A drone's 900 MHz telemetry aerial stands outside the canopy and must be insulated from the metal hull. This part holds it.

- Datum: underside of the 2 mm deck at the aircraft's centre; x right, y back.
- Fixing points: 3.4 mm holes in the deck at (122, -44) and (122, -56) mm, reached from above.
- The aerial weighs 9 g and is 124 mm tall. It has an M6 bulkhead thread, 9 mm long, with a nut 10 mm across flats and 3 mm thick.
- The aerial's seat is centred at x = 138.1, y = -55 mm, 6.9 mm below the deck. The aerial leans 27° outward.
- The canopy's outer face is at x = 134 mm, from just above the deck's underside upward.
- It sees rain and -20 to 50 °C, and 100 are needed yearly.

Insulation rules out a metal bracket, and 9 g of aerial doesn't need one. PA12, printed without tooling, insulates and takes tapping screws directly, so no inserts are needed.

The foot lies flat under the deck. It is 24 mm wide and 9.5 mm thick, with two 2.3 mm pilot holes right through. A 2.9 × 9.5 mm screw passes the 2 mm deck and still bites 7.5 mm of nylon.

From the foot a pad runs outward, tilted by 27° so that the aerial stands square on it. It passes below the canopy's edge, and the aerial rises outside. The pad is 16 mm long and 3 mm thick: thread 9 mm, less pad 3 mm and nut 3 mm, leaves 3 mm for the cable's plug.

The foot's outer end is cut parallel to the aerial. This leaves about 2 mm beside the nut's corners, so it can be turned.

The model, in FreeCAD:

```python
"""Aerial bracket. An insulating foot, and a leaning pad for the aerial's bulkhead connector.

x and y are the brief's; the deck's underside lies at z = 437.
"""

import math
import FreeCAD as App
import Part
from FreeCAD import Vector

TAPPING_PILOT = 2.3  # for 2.9 mm screws in nylon
ARM_Z = 458
PLATE_T, PLATE_GAP = 2, 38
LOWER_TOP = ARM_Z - PLATE_GAP / 2
LOWER_Z = LOWER_TOP - PLATE_T
AERIAL_HOLE = 6.3
MAST_FOOT = (143.5, 433)
MAST_ANGLE = 27
MAST_BASE_Y = (38, 62)
MAST_BASE_X = 116
MAST_BASE_T = 9.5
MAST_SCREWS = [(122, 44), (122, 56)]
WHIP_AT = (-3.5, -55, -5)
WHIP_PAD = (16, 3)
WHIP_SCREWS = [(x, -y) for x, y in MAST_SCREWS]
DOWN = Vector(0, 0, -1)


def bore(d, depth, at, direction=DOWN):
    return Part.makeCylinder(d / 2, depth, at, direction)


def outline(points, y):
    corners = [Vector(x, y, z) for x, z in points]
    return Part.Face(Part.makePolygon(corners + corners[:1]))


MAST_LEAN = App.Placement(Vector(MAST_FOOT[0], 0, MAST_FOOT[1]), App.Rotation(Vector(0, 1, 0), MAST_ANGLE))

(across, _, seat_z), (width, thickness), bottom = WHIP_AT, WHIP_PAD, LOWER_Z - MAST_BASE_T
pad = [MAST_LEAN.multVec(Vector(across + s * width / 2, 0, seat_z - t * thickness)) for s, t in ((-1, 1), (1, 1), (1, 0), (-1, 0))]
heel = (pad[0].x - (pad[0].z - bottom) * math.tan(math.radians(MAST_ANGLE)), bottom)

part = outline([(MAST_BASE_X, LOWER_Z), (MAST_BASE_X, bottom), heel, *[(p.x, p.z) for p in pad], (pad[-1].x, LOWER_Z)],
               -MAST_BASE_Y[0]).extrude(Vector(0, MAST_BASE_Y[0] - MAST_BASE_Y[1], 0))
holes = [bore(TAPPING_PILOT, MAST_BASE_T, Vector(x, y, LOWER_Z)) for x, y in WHIP_SCREWS]
holes.append(bore(AERIAL_HOLE, thickness, MAST_LEAN.multVec(Vector(*WHIP_AT)), MAST_LEAN.Rotation.multVec(DOWN)))
for hole in holes:
    part = part.cut(hole)

result = part
Part.show(result)
```
